- A gas-filled switch has a cast resin housing in two halves. This part lies under the lower half's flange, takes the bolts that close the housing, and rests on a sheet steel deck.
- Datum: middle of the flange's front edge; x to the right, y to the rear. The flange is 282 x 692.
- Below the flange the housing is 236 wide, from y = 21 to 667, with 18 mm corners. A boss 66 wide joins it to the front edge. The part is fitted from below.
- Ten M8 closing bolts come from above at x = ±130, y = 32, 188, 344, 500 and 656.
- Four M8 bolts come up through the 1.9 deck at x = ±131, y = 110 and 578.
- Two M8 eye bolts lift the switch, about 35 kg, at (-130, 266) and (130, 422).
- Gas at 0.04 MPa lifts the lid over 235 x 645 mm.
- Damp indoor air; 500 a year.

Sixteen bolts need threads under a resin flange, where the deck leaves no access for a spanner. Loose nuts would also press on small spots of resin. One steel frame gives all the threads and spreads their load along the flange.

It is laser-cut from 6.35 mm S235, tapped in a jig and zinc-plated. An M8 thread gets 6.35 / 1.25 = 5 turns. The gas asks for 0.04 x 235 x 645 = 6.1 kN, or about 0.6 kN a bolt.

The outline follows the flange, 282 x 692. The opening is 238 x 648, so the frame slides up round the housing with 1 mm to spare on each side. The long limbs are then 22 wide, with the closing bolts on their middle line. At the front I leave a gap of 68 for the 66 mm boss. The closed rear limb keeps both sides together as one piece, so the holes hold their places.

The model, in build123d:

```python
"""Clamp frame. The flange's front edge is at y = 103 here, so each y is 103 more than in the brief; z = 0 is the frame's underside."""

from math import copysign
from build123d import *

CUT = Mode.SUBTRACT
PLATE = 6.35
TANK_R = 118
TANK_Y = 124
TANK_END = 770
FLANGE_W = 282
FLANGE_Y = 103
FLANGE_END = 795
FLANGE_THREAD = 8
FLANGE_BOLTS = [(x, 135 + 156 * k) for x in (-130, 130) for k in range(5)]
MOUNT_BOLTS = [(x, y) for x in (-131, 131) for y in (213, 681)]
LID_PEGS = [(130, 369), (-130, 525)]
EYE_BOLTS = [(-x, y) for x, y in LID_PEGS]  # the switch is lifted by two, screwed into its clamp frame


def block(x0, x1, y0, y1, z0, z1, mode=Mode.ADD):
    with Locations(((x0 + x1) / 2, (y0 + y1) / 2, (z0 + z1) / 2)):
        Box(abs(x1 - x0), abs(y1 - y0), abs(z1 - z0), mode=mode)


def pad(plane, u0, u1, v0, v1, radius, amount, mode=Mode.ADD, draft=0):
    """A rectangle with round corners, extruded."""
    with BuildSketch(plane) as outline:
        with Locations(((u0 + u1) / 2, (v0 + v1) / 2)):
            RectangleRounded(u1 - u0, v1 - v0, radius)
    extrude(outline.sketch, abs(amount), dir=plane.z_dir * copysign(1, amount), taper=draft, mode=mode)


def discs(plane, spots, diameter, amount, mode=Mode.ADD):
    with BuildSketch(plane) as outline:
        with Locations(*spots):
            Circle(diameter / 2)
    extrude(outline.sketch, amount, dir=plane.z_dir, mode=mode)


def flange(z, amount):
    pad(Plane.XY.offset(z), -FLANGE_W / 2, FLANGE_W / 2, FLANGE_Y, FLANGE_END, 12, amount)


with BuildPart() as frame:
    flange(0, PLATE)
    pad(Plane.XY, -TANK_R - 1, TANK_R + 1, TANK_Y - 1, TANK_END + 1, 18, PLATE, CUT)
    block(-34, 34, FLANGE_Y, TANK_Y, 0, PLATE, CUT)
    discs(Plane.XY, FLANGE_BOLTS + MOUNT_BOLTS + EYE_BOLTS, FLANGE_THREAD, PLATE, CUT)

result = frame.part
```
